- Job: close one end of a dry underwater hull and let a camera see out. It also shuts in the equipment rack behind it.
- Datum: the hull's flat end face, 184 × 168 mm with 26 mm corner chamfers, centred on the hull's axis.
- Hull seat: 163 × 147 mm, corner radius 37.5, open inward. The rack's frame lies 20.6 mm inside the datum and must not creep outward. Through it reach the camera, 125 × 31 mm, to 5 mm inside the datum, and the light board below it, 128 × 30 mm, to 10 mm; the lip must leave them room.
- Seal: a rubber ring in the hull's face, on a line 173.5 × 157.5 mm.
- Outside: a metal frame with an opening of 156 × 140 mm, radius 34, bonded on with soft silicone. Four adjustable latches pull it inward.
- While the latches are worked, the unit must stay in place by itself.
- Load: 0.098 MPa from outside; 790 N of seal force, to which warm air in the closed hull adds 310 N outward on the latches.
- Chlorinated water and sun. Two a year.

It must be clear, seal flat and hold itself in. I mill it from cast acrylic plate on both sides and polish it; two pieces don't justify a mould.

The body follows the hull's outline and is 20 mm thick. As a plate resting on the seal line it sees about 0.33 × 0.098 × 157.5² / 20² = 2 MPa, so strength alone would allow less.

A hollow lip, 3.5 mm thick and 20 mm long, enters the seat. Its length keeps the unlatched window from tipping out, and it stops 0.6 mm short of the rack's frame. It has 0.4 mm of play on every side, because acrylic swells with water and heat. A 2 mm boss on the outside centres the frame with the same play, and the silicone fills the gap. Both spigots have 0.5 mm lead-ins.

The model, in CadQuery:

```python
"""Window."""

import cadquery as cq

LEAD_IN = 0.5
HULL, BORE = (184, 168, 26), (160, 144, 36)
SEAT = 1.5
WINDOW_T, WINDOW_BOSS, WINDOW_PLAY = 20, 2, 0.4  # room for the acrylic to swell
WINDOW_LIP, WINDOW_LIP_T = 20, 3.5  # so long that the unlatched window can't tip out of its seat
FRAME_OPENING = (156, 140, 34)


def grown(outline, by):
    return outline[0] + 2 * by, outline[1] + 2 * by, outline[2] + by


def octagon(width, height, corner):
    w, h = width / 2, height / 2
    return [(w, corner - h), (w, h - corner), (w - corner, h), (corner - w, h), (-w, h - corner), (-w, corner - h), (corner - w, -h), (w - corner, -h)]


def rounded_face(width, height, radius):
    return cq.Sketch().rect(width, height).vertices().fillet(radius)


lip = (
    cq.Workplane("YZ")
    .placeSketch(rounded_face(*grown(BORE, SEAT - WINDOW_PLAY)))
    .extrude(-WINDOW_LIP)
    .faces("<X").edges().chamfer(LEAD_IN)
)
recess = (
    cq.Workplane("YZ")
    .placeSketch(rounded_face(*grown(BORE, SEAT - WINDOW_PLAY - WINDOW_LIP_T)))
    .extrude(-WINDOW_LIP)
)
boss = (
    cq.Workplane("YZ", origin=(WINDOW_T, 0, 0))
    .placeSketch(rounded_face(*grown(FRAME_OPENING, -WINDOW_PLAY)))
    .extrude(WINDOW_BOSS)
    .faces(">X").edges().chamfer(LEAD_IN)
)

window = (
    cq.Workplane("YZ")
    .polyline(octagon(*HULL)).close()
    .extrude(WINDOW_T)
    .union(lip.cut(recess))
    .union(boss)
)

result = window
```
